- One of three distance pieces between a brake's magnet and its end plate. Together they set the air gap.
- Datum: the magnet's pole face. Stacked on it are the gap, an armature of 5.8 ±0.01 and a friction disc of 5 ±0.02. The gap must be 0.15 ±0.04.
- An M4 screw runs through the piece and clamps it with about 2.5 kN.
- Its axis is 39 mm from the shaft. The friction disc turns at 35 mm radius.
- The armature slides past it in a notch 7.6 mm wide.
- Dry, up to 120 °C.
- 12,000 a year.

Length is the whole point: 0.15 + 5.8 + 5 = 10.95 mm. Armature and disc already use ±0.03 of the allowed ±0.04, so this piece gets ±0.01. Turning alone won't hold that over thousands, and both ends are ground.

The outside diameter is squeezed between two moving parts. At 7 mm it clears the friction disc by 0.5 mm and the notch by 0.3 mm on each side, as long as it sits centred. Only the screw centres it, and the usual bore for M4, 4.5 mm, is too loose for that: on a screw at the thread's lower limit, 3.84 mm, the piece could sit 0.33 mm off and rub on the armature. So the bore is 4.2 mm, which lets it sit 0.18 mm off at most and keeps about 0.1 mm free even then. That leaves a ring of 24.6 mm², and 2.5 kN presses it with 102 MPa, which free-cutting steel 11SMnPb30 carries without setting. The bar turns quickly, and a black finish is enough in a dry place.

The part in OpenSCAD (millimetres):

```openscad
// Brake spacer.

$fn = 96;

AIR_GAP = 0.15;
ARMATURE_T = 5.8;
DISC_T = 5;
SPACER_D = 7;
SPACER_L = AIR_GAP + ARMATURE_T + DISC_T;
SPACER_BORE = 4.2;  // closer than the usual 4.5 for M4: only the screw keeps the piece off the armature

eps = 0.01;

module ring(bore, outside, height) {
    difference() {
        cylinder(d = outside, h = height);
        translate([0, 0, -eps])
            cylinder(d = bore, h = height + 2 * eps);
    }
}

ring(SPACER_BORE, SPACER_D, SPACER_L);
```
